Needed: the turning cup of a small outrunner, joining magnet ring, spindle and propeller. Depths are below the motor's mounting face.

- Magnet ring: steel, 16.65 mm outside, from depth 4.5 to 9.6, held by its outside.
- Spindle: seat 2.02 mm across, 2 mm long, below a 2.8 mm collar that ends at depth 10.4.
- The stator's coils reach down to depth 9.9 and need cooling air.
- Propeller hub: 9.4 mm across, seated at depth 12.5. Two M2 screws, 5 mm apart, reach 2.0 mm past it.
- Torque 15 N mm, thrust 2.2 N, up to 70,000 rpm.
- A little filler will be added inside for balance.
- The neighbouring parts leave 10 mm radius free.
- Low inertia, for quick throttle response.
- 4,800 a year.

At 70,000 rpm the ring's seat and the spindle's bore must share one axis, so both are turned in one chucking. 7075 gives low inertia and sound threads.

The cup is 17.6 mm outside and 16.6 mm inside, a press of 0.05 mm on the ring. The press stresses its 0.5 mm wall most: under 0.05/16.6 × 71,700 = 216 MPa. A ledge at depth 9.6 stops the ring.

The floor starts at depth 10.4, which clears the coils by 0.5 mm and seats the collar. It is 1.2 mm thick at the rim and 2.1 mm under the propeller, where the screws need thread: their 2.0 mm is used in full, yet none sticks through. The spindle's bore is 2.0 mm with a lead-in.

Three curved vents, 2.5 mm wide at 6 mm radius, let air past the coils. They lie outside the propeller's seat. The 2.6 mm webs between them carry the torque and hold the balancing filler.

CAD program (CadQuery, mm):

```python
"""Bell."""

import math

import cadquery as cq

M2 = 2.0
BELL_BORE = 2.0
LEAD_IN = 0.15
RING_D = 16.6
RING_END = -9.6
BELL_D, FLOOR_D, BELL_TOP, BELL_FLOOR, BELL_SHOULDER, BELL_CROWN, BELL_END = 17.6, 15.4, -4.5, -10.4, -10.6, -11.6, -12.5
VENT_W, VENT_AT, VENT_ARC, VENTS = 2.5, 6.0, 70, 3
PROP_SCREWS = 5.0
HUB_D = 9.4


def turned(profile):
    """Revolves (r, z) points about the z axis."""
    return cq.Workplane("XZ").polyline(profile).close().revolve(360, (0, 0), (0, 1))


def polar(radius, angle):
    """The (x, y) point at a radius and an angle in degrees."""
    return radius * math.cos(math.radians(angle)), radius * math.sin(math.radians(angle))


bell = turned([(RING_D / 2, BELL_TOP), (BELL_D / 2 - LEAD_IN, BELL_TOP), (BELL_D / 2, BELL_TOP - LEAD_IN), (BELL_D / 2, BELL_SHOULDER), (FLOOR_D / 2, BELL_CROWN), (HUB_D / 2, BELL_END),
               (BELL_BORE / 2, BELL_END), (BELL_BORE / 2, BELL_FLOOR - LEAD_IN), (BELL_BORE / 2 + LEAD_IN, BELL_FLOOR), (FLOOR_D / 2, BELL_FLOOR), (FLOOR_D / 2, RING_END), (RING_D / 2, RING_END)])

vent_in, vent_out = VENT_AT - VENT_W / 2, VENT_AT + VENT_W / 2
end_x, end_y = polar(VENT_AT, VENT_ARC)
tip_x, tip_y = polar(VENT_W / 2, VENT_ARC + 90)
vent = (
    cq.Workplane("XY")
    .moveTo(vent_out, 0)
    .threePointArc(polar(vent_out, VENT_ARC / 2), polar(vent_out, VENT_ARC))
    .threePointArc((end_x + tip_x, end_y + tip_y), polar(vent_in, VENT_ARC))
    .threePointArc(polar(vent_in, VENT_ARC / 2), (vent_in, 0))
    .threePointArc((VENT_AT, -VENT_W / 2), (vent_out, 0))
    .close()
    .extrude(BELL_END)
)
for i in range(VENTS):
    bell = bell.cut(vent.rotate((0, 0, 0), (0, 0, 1), i * 360 / VENTS))

screws = cq.Workplane("XY").polarArray(PROP_SCREWS / 2, 0, 360, 2).circle(M2 / 2).extrude(BELL_END)
bell = bell.cut(screws)

result = bell
```
